This plate hangs the whole leg of a running robot from its hip yaw drive. Datum: the hip centre, x forward, z up; the yaw axis is x = y = 0.

- Yaw drive: output face at z = 114, looking down, 68 mm across, with six M6 threads on a 48 mm circle (first on the x axis) and two 5 mm pins at 90° to it.
- Bracket for the next drive: the flat top of its head lies at z = 100, from x = -112 to -80, 92 mm wide.
- Pelvis underside: z = 118. The plate turns 60° each way beneath it.
- Waist drive: centred 160 mm inward of the yaw axis, 112 mm across, underside at z = 116. A cap below it reaches 30 mm toward this hip. At full toe-out a back corner passes under the drive.

Worst load: 295 N m about the cross axis, with 1.24 kN upward through the hip centre. Dry road use. We need 20 a year.

The plate has to carry a large bending moment backward in very little height, so I mill it from 7075-T6, from both sides.

Its top lies at z = 116, which leaves 2 mm under the pelvis. The drive's output sits 2 mm deep in a recess. The nose is 12 mm thick, with 5 mm under the sunk screw heads. Just behind the output the moment is 295 + 1.24 kN × 0.04 m = 345 N m. On a section 108 × 12 mm that gives about 130 MPa.

Behind the nose the plate deepens to 20 mm, and three pockets under a 4 mm skin take out weight. A 4 mm step locates the bracket's head. Two rows of six M6 screws hold it, their heads sunk below the top so that they pass the pelvis.

Both back corners are relieved by 2 mm, which clears the waist drive at full toe-out. Both are cut, so one plate serves either leg.

CAD program (FreeCAD, mm):

```python
"""Yaw plate. Hangs on the yaw drive and reaches back to the cheek of the roll drive. At full toe-out a relieved corner passes under the waist drive."""

import math
import FreeCAD as App
import Part
from FreeCAD import Vector

HIP_Y = 160
RANGES = {"waist": (-45, 45), "hip yaw": (-60, 60), "hip roll": (-30, 30), "hip pitch": (-120, 45), "knee": (0, 145), "ankle": (-45, 30),
          "shoulder pitch": (-120, 120), "shoulder roll": (-10, 110), "elbow": (-130, 60)}
METRIC = {3: (0.5, 3.4, 6, 5.5, 2.5), 4: (0.7, 4.5, 8, 7, 3), 5: (0.8, 5.5, 10, 8.5, 4), 6: (1, 6.6, 11, 10, 5), 8: (1.25, 9, 15, 13, 6), 10: (1.5, 11, 18, 16, 8)}
FLANGE_D = 122
MOUNT_T = 10
OUTPUT_D, OUTPUT_Z, OUTPUT_PCD, OUTPUT_PILOT, OUTPUT_GRIP, DRIVE_PIN = 68, 14, 48, 2, 5, 5
PELVIS_Z = (118, 200)
YAW_MOUNT = PELVIS_Z[0] + MOUNT_T
YAW_TOP = YAW_MOUNT - OUTPUT_Z + OUTPUT_PILOT
ROLL_MOUNT = -106
CHEEK_T = 16
YAW_NOSE_R, YAW_W, YAW_T, YAW_HEEL_T, REBATE = 42, 108, 12, 20, 4
YAW_ROWS = (-105, -87)
YAW_SCREWS = range(-35, 36, 14)
CHEEK_LIP = (-80, 14)
YAW_RELIEF = 2


def polar(radius, angle):
    return radius * math.cos(math.radians(angle)), radius * math.sin(math.radians(angle))


def circle_of(diameter, count, start=0):
    """Places evenly spaced on a pitch circle."""
    return [polar(diameter / 2, start + 360 * k / count) for k in range(count)]


def block(u0, u1, v0, v1, start, end, radius=0):
    """A box between two heights, with its upright edges rounded if a radius is given."""
    box = Part.makeBox(u1 - u0, v1 - v0, end - start, Vector(u0, v0, start))
    if radius:
        box = box.makeFillet(radius, [e for e in box.Edges if e.BoundBox.ZLength > (end - start) / 2])
    return box


def belt(*wheels):
    """The outline of a belt laid anticlockwise round circles (u, v, r)."""
    def rim(wheel, angle):
        u, v, r = wheel
        return Vector(u, v, 0) + Vector(*polar(r, angle), 0)

    normals = []
    for (u0, v0, r0), (u1, v1, r1) in zip(wheels, wheels[1:] + wheels[:1]):
        normals.append(math.degrees(math.atan2(v1 - v0, u1 - u0) - math.acos((r0 - r1) / math.hypot(u1 - u0, v1 - v0))))
    edges = []
    for i, wheel in enumerate(wheels):
        following = wheels[(i + 1) % len(wheels)]
        before, after = normals[i - 1], normals[i]
        middle = before + (after - before) % 360 / 2
        edges.append(Part.Arc(rim(wheel, before), rim(wheel, middle), rim(wheel, after)).toShape())
        edges.append(Part.LineSegment(rim(wheel, after), rim(following, after)).toShape())
    return Part.Face(Part.Wire(edges))


def holes(shape, diameter, places, start, end):
    return shape.cut([Part.makeCylinder(diameter / 2, abs(end - start), Vector(x, y, min(start, end))) for x, y in places])


def counterbored(shape, size, places, mouth, seat, end):
    shape = holes(shape, METRIC[size][1], places, mouth, end)
    return holes(shape, METRIC[size][2], places, mouth, seat)


OUTPUT_HOLES, PIN_HOLES = circle_of(OUTPUT_PCD, 6), circle_of(OUTPUT_PCD, 2, 90)


def output_seat(shape, face, way, far, middle=20):
    """Pilot recess, six screw holes and two dowel holes for the output flange of a leg drive."""
    shape = holes(shape, OUTPUT_D + 0.05, [(0, 0)], face - way * OUTPUT_PILOT, face)
    shape = holes(shape, METRIC[6][1], OUTPUT_HOLES, face, far)
    if abs(far - face) > OUTPUT_GRIP:
        shape = holes(shape, METRIC[6][2], OUTPUT_HOLES, far, face + way * OUTPUT_GRIP)
    shape = holes(shape, DRIVE_PIN, PIN_HOLES, face, face + way * min(abs(far - face), 6))
    return holes(shape, middle, [(0, 0)], face, far)


CHEEK_X = (ROLL_MOUNT + MOUNT_T - CHEEK_T, ROLL_MOUNT + MOUNT_T)
CHEEK_TOP = YAW_TOP - YAW_HEEL_T + REBATE
YAW_HOLES = [(x, y) for x in YAW_ROWS for y in YAW_SCREWS]

corner, heel = 8, YAW_TOP - YAW_HEEL_T
outline = belt((0, 0, YAW_NOSE_R), (-72, YAW_W / 2 - 16, 24), (CHEEK_X[0] + corner, YAW_W / 2 - corner, corner), (CHEEK_X[0] + corner, corner - YAW_W / 2, corner), (-72, 16 - YAW_W / 2, 24))
plate = outline.translated(Vector(0, 0, heel)).extrude(Vector(0, 0, YAW_HEEL_T))
plate = plate.cut(block(-46, 60, -80, 80, heel, YAW_TOP - YAW_T))
plate = plate.cut(block(-120, CHEEK_LIP[0], -80, 80, heel, CHEEK_TOP))
for y0, y1 in ((-50, -20), (-15, 15), (20, 50)):
    plate = plate.cut(block(CHEEK_LIP[0] + 4, -53, y0, y1, heel, YAW_TOP - 4, 6.5))
plate = holes(plate, FLANGE_D, [polar(HIP_Y, 180 + s * (90 - RANGES["hip yaw"][1])) for s in (-1, 1)], YAW_TOP, YAW_TOP - YAW_RELIEF)
plate = output_seat(plate, YAW_TOP - OUTPUT_PILOT, -1, YAW_TOP - YAW_T)
plate = counterbored(plate, 6, YAW_HOLES, YAW_TOP, CHEEK_TOP + 8, CHEEK_TOP)

result = plate.removeSplitter()
Part.show(result)
```
